Each finger of a robot hand hinges on a bracket fixed to the palm's frame. Datum: the knuckle axis, with y toward the hand's back and z toward the fingertip.
- Finger: 1.96 mm pin at the datum; its cheeks are 9.6 mm apart inside. It bends 78 degrees toward -y.
- Two coupling bars, inner faces 4.0 mm apart, turn on a 2.46 mm pin at y 4.4, z 5.2. Eye radius 2.2.
- Frame: flat seat at y 6.5 in a groove 15.2 mm wide. M2 screws from behind at x ±2.6, z -9.6.
- A drive housing ends at z -14, under the bracket.
- Cover screws M1.6 from the front at x ±5.8, z -10.3.
- Worst load: the bars pull 600 N toward -y and 70 N toward -z, while the knuckle pin pushes 510 N toward +y and 450 N toward -z.
- Quantity: 4,800 a year.

Post, pivot boss and foot in one small piece, 4,800 times a year, call for a die casting in A380 with reamed pivots and tapped holes.

The widths follow the neighbours: a 9.3 mm boss between the finger's cheeks, a 3.8 mm post between the bars, and a foot 14.6 mm wide that lies free in its groove. The sides of foot, neck, boss and post have draft from the middle plane; a slide forms the seat, which stays flat. Without draft the post's edges would drag in the die: they have 1 degree, which takes 0.03 mm off them at the post's two faces. Behind the neck the post stops 0.1 mm short of the seat's plane, so that its parting line stays off the frame.

The two large forces form a couple, so the neck bends. Where it meets the foot it is 7.4 mm wide and 6.3 deep: about 5 N m / 49 mm³ = 100 MPa, plus some 11 MPa of push. The neck runs on down the foot's front as a rib to z -11.5. The M2 threads are 4 mm deep and end blind behind it.

The model, in FreeCAD:

```python
"""Knuckle bracket."""

import math
import FreeCAD as App
import Part
from FreeCAD import Vector

X = Vector(1, 0, 0)
Y = Vector(0, 1, 0)
Z = Vector(0, 0, 1)
FAR = 150  # longer than any piece
PITCH = {1.6: 0.35, 2: 0.4, 2.5: 0.45, 3: 0.5, 4: 1, 10: 1}  # thread size: pitch
LEAD_IN = 0.3
ANCHOR = (4.4, 5.2)
PIN_D = 2
RIVET_D = 2.5
POST_W, POST_R, BOSS_W, BOSS_R = 3.8, 2.4, 9.3, 2.3
BRACKET_W, BRACKET_NECK, BRACKET_FOOT, BRACKET_TOP, SEAT_FRONT, SEAT_BACK = 14.6, 7.4, -14, -6.5, 1.2, 6.5
BRACKET_SCREW = (2.6, -9.6)
BRACKET_EAR = (5.8, -10.3)
BRACKET_RIB_END, BRACKET_THREAD = -11.5, 4  # the neck runs on down the foot as a rib, and the screws' holes end behind it


def inset_corners(corners, inset):
    """The corners (y, z) of a counterclockwise side view, with its sides moved in."""
    points = [Vector(0, c[0], c[1]) for c in corners]
    moved = []
    for i, p in enumerate(points):
        u = (points[i - 1] - p).normalize()
        v = (points[(i + 1) % len(points)] - p).normalize()
        moved.append(p + (u + v) * (inset / v.cross(u).x))
    return moved


def outline(corners, inset=0):
    """A wire through corners (y, z) or (y, z, radius)."""
    points = inset_corners(corners, inset)
    bends = []
    for i, p in enumerate(points):
        if len(corners[i]) > 2:
            r = corners[i][2] - inset
            u = (points[i - 1] - p).normalize()
            v = (points[(i + 1) % len(points)] - p).normalize()
            half = u.getAngle(v) / 2
            middle = p + (u + v).normalize() * (r / math.sin(half) - r)
            bends.append((p + u * (r / math.tan(half)), middle, p + v * (r / math.tan(half))))
        else:
            bends.append((p, None, p))
    edges = []
    for i, (start, middle, end) in enumerate(bends):
        edges.append(Part.LineSegment(bends[i - 1][2], start).toShape())
        if middle is not None:
            edges.append(Part.Arc(start, middle, end).toShape())
    return Part.Wire(edges)


def post_outline(corners, inset=0):
    """The post's side view, with its top rounded about the anchor."""
    front_foot, back_foot, back, back_top, front_top, front = inset_corners(corners, inset)
    centre = Vector(0, *ANCHOR)
    r = POST_R - inset

    def meet(start, end):
        """Where the line from start to end first meets the round top."""
        along = (end - start).normalize()
        to_centre = centre - start
        reach = to_centre.dot(along)
        return start + along * (reach - math.sqrt(r**2 - to_centre.dot(to_centre) + reach**2))

    left, right = meet(front, front_top), meet(back, back_top)
    sides = Part.makePolygon([left, front, front_foot, back_foot, back, right])
    return Part.Wire(sides.Edges + [Part.Arc(right, centre + Z * r, left).toShape()])


def across(corners, width, draft, section=outline):
    """A side view (y, z), drawn out evenly along x."""
    inset = width / 2 * math.tan(math.radians(draft))
    end = section(corners, inset)
    return Part.makeLoft([end.translated(X * (-width / 2)), section(corners), end.translated(X * (width / 2))], True, True)


def turned(*profile):
    """A solid about z from its half section (radius, z)."""
    points = [Vector(r, 0, z) for r, z in profile]
    return Part.Face(Part.makePolygon(points + points[:1])).revolve(Vector(0, 0, 0), Z, 360)


def drilled(at, along, d, depth, wall):
    """The room of a hole, with its mouth and drill point."""
    room = turned((0, 0.5), *wall, (d / 2, -depth), (0, -depth - 0.3 * d))
    room.Placement = App.Placement(at, App.Rotation(Z, along * -1))
    return room


def tapped(at, along, m, depth):
    d = round(m - PITCH[m], 2)
    wall = [(m / 2, 0.5), (m / 2, -depth), (d / 2, -depth)]
    return drilled(Vector(*at), along, d, round(depth + 2 * PITCH[m], 2), wall)


def pivot(at, width, d=PIN_D):
    """A reamed pin hole along x, with a lead-in on the side that its pin comes from."""
    sink = round(d, 1) + 2 * LEAD_IN
    wall = [(sink / 2, 0.5), (sink / 2, 0), (d / 2, (d - sink) / 2)]
    return drilled(Vector(width / 2, *at), X * -1, d, width + 1, wall)


def bracket_holes():
    return [pivot((0, 0), BOSS_W), pivot(ANCHOR, POST_W, RIVET_D),
            *(tapped((side * x, SEAT_BACK, z), Y * -1, m, depth) for (x, z), m, depth in ((BRACKET_SCREW, 2, BRACKET_THREAD), (BRACKET_EAR, 1.6, 6.2)) for side in (-1, 1))]


def bracket_casting():
    foot = across([(SEAT_FRONT, BRACKET_FOOT, 0.5), (SEAT_BACK + 1, BRACKET_FOOT), (SEAT_BACK + 1, BRACKET_TOP), (SEAT_FRONT, BRACKET_TOP)], BRACKET_W, 0.6)
    foot = foot.cut(Part.makeBox(2 * FAR, FAR, 2 * FAR, Vector(-FAR, SEAT_BACK, -FAR)))  # a slide forms the flat seat
    post = across([(SEAT_FRONT, BRACKET_TOP - 1), (SEAT_BACK - 0.1, BRACKET_TOP - 1), (SEAT_BACK - 0.1, -1.5), (ANCHOR[0] + POST_R, ANCHOR[1]), (ANCHOR[0] - 1.8, ANCHOR[1] + 1.5), (-1.9, 0)], POST_W, 1, post_outline)  # its parting line stays off the frame
    neck = across([(SEAT_FRONT + 0.5, BRACKET_FOOT + 0.3), (SEAT_BACK - 0.2, BRACKET_TOP - 3), (SEAT_BACK - 0.2, -1.5, 1.5), (0, 1.5), (-2, 0), (0, BRACKET_TOP), (0, BRACKET_RIB_END)], BRACKET_NECK, 1.5)
    boss_end = BOSS_R - BOSS_W / 2 * math.tan(math.radians(1))
    boss = [Part.makeCone(BOSS_R, boss_end, BOSS_W / 2, Vector(0, 0, 0), X * side) for side in (-1, 1)]
    casting = foot
    for piece in (post, neck, boss[0].fuse(boss[1])):
        casting = casting.fuse(piece).removeSplitter()
    return casting


bracket = bracket_casting()
for room in bracket_holes():
    bracket = bracket.cut(room)

result = bracket.removeSplitter()
Part.show(result)
```
